In a compressed-air lubricator, this part closes the air passage from below inside the oil bowl, clamps the rubber flap's gasket and carries the oil pickup tube with its check ball. With x along the flow and y to the rear from the bowl's axis, in mm, the body's ceiling has a flap opening 7.6 × 10.7 at (-4, 0), an oil riser of 2.5 at (-4.5, 9.7), M3 holes at (2.5, -7.6) and (-10.2, 8.2), and a valve of 6, standing 5.4 down, at (-13, -4) to clear; the gasket's 1.55 beads need a 1.2 gap, the ball is 3, the tube's bore is 4 and the bowl's is 35.5. During live refilling, 1.0 MPa on the sealed area pushes the part down with 160 N, in mineral oil at 5 to 60 °C; make 100,000 a year.

Acetal stands up to mineral oil, and moulding forms the plate, ball seat and tube spigot in one piece.

Two collars, 5.4 mm across and 1.2 mm high, land on the body's ceiling around the screws. They take the screw load, so the gasket's beads are squeezed by 0.35 mm as long as the collars are not crushed. Each bears on 13.8 mm², and acetal yields near 65 MPa. The screws are therefore tightened to 0.2 N m: each then pulls with about 330 N, well over its share of the 160 N, and loads its collar with 24 MPa. The 1 N m that is usual for M3 in metal would load it with about 120 MPa. The plate is 3 mm thick. A rib 2 mm wide and 4 mm deep stiffens it against the 160 N, because sagging would take that squeeze away.

The ball's pocket is 4.1 mm wide at the top and ends in a 45° seat with a 2 mm hole. It lies 1.5 mm to one side of the riser, so a lifted ball cannot shut the riser. The spigot below is about 4.2 mm in diameter, with a 4.6 mm barb that holds the tube by its 4 mm bore.

The outline is cut back beside the valve and clears it by 0.3 mm.

The model, in CadQuery:

```python
"""Under-plate. Clamps the flap's foot, and carries the check ball and the pickup tube. Collars take the screws' load.
Heights count from the air ports' axis, 13 mm above the body's ceiling"""

import cadquery as cq

CEILING_Z = -13
RISER_Y = 9.7
GASKET_GAP = 1.2
UNDER_T = 3
CHECK_Z = -19
BARB_TOP = -22
UNDER_Z, UNDER_COLLAR = CEILING_Z - GASKET_GAP, 5.4
CHECK_X = -3
UNDER_SCREWS = [(2.5, -7.6), (-10.2, 8.2)]
UNDER_PLAN = [(-9.7, -8.2, 3), (0, -12.5, 4), (6.6, -12.5, 4), (6.6, -3, 4), (1.5, 14.3, 4), (-9.5, 14.3, 4), (-15, 9.5, 4.5),
              (-15, 3.5, 3), (-9.7, 0.3, 1.5)]


def turned(*profile, at=(0, 0, 0)):
    """Revolves corners (radius, height) about the vertical through a point."""
    return cq.Workplane("XZ", origin=at).polyline(profile).close().revolve(360, (0, 0, 0), (0, 1, 0))


low, at = UNDER_Z - UNDER_T, (CHECK_X, RISER_Y, 0)

part = cq.Workplane("XY", origin=(0, 0, low)).polyline([p[:2] for p in UNDER_PLAN]).close().extrude(UNDER_T)
for u, v, radius in UNDER_PLAN:
    part = part.edges(cq.selectors.NearestToPointSelector((u, v, low + UNDER_T / 2))).fillet(radius)

rib = (  # stiffening rib
    cq.Workplane("XY", origin=(CHECK_X, 0, low))
    .placeSketch(cq.Sketch().rect(2, 2 * RISER_Y).vertices().fillet(0.8))
    .extrude(-4, taper=1)
)
barb = turned((0, low), (3.7, low), (3.6, BARB_TOP), (2.15, BARB_TOP), (2.1, BARB_TOP - 4), (2.3, BARB_TOP - 4.3),
              (1.9, BARB_TOP - 7), (0, BARB_TOP - 7), at=at)
bore = turned((0, UNDER_Z), (2.05, UNDER_Z), (1.95, CHECK_Z + 0.95), (1, CHECK_Z), (1.1, BARB_TOP - 7), (0, BARB_TOP - 7), at=at)
part = part.union(rib).union(barb).cut(bore)

collars = (
    cq.Workplane("XY", origin=(0, 0, UNDER_Z))
    .pushPoints(UNDER_SCREWS)
    .circle(UNDER_COLLAR / 2)
    .extrude(CEILING_Z - UNDER_Z)
)
screw_holes = (
    cq.Workplane("XY", origin=(0, 0, low))
    .pushPoints(UNDER_SCREWS)
    .circle(3.4 / 2)
    .extrude(CEILING_Z - low)
)
result = part.union(collars).cut(screw_holes)
```
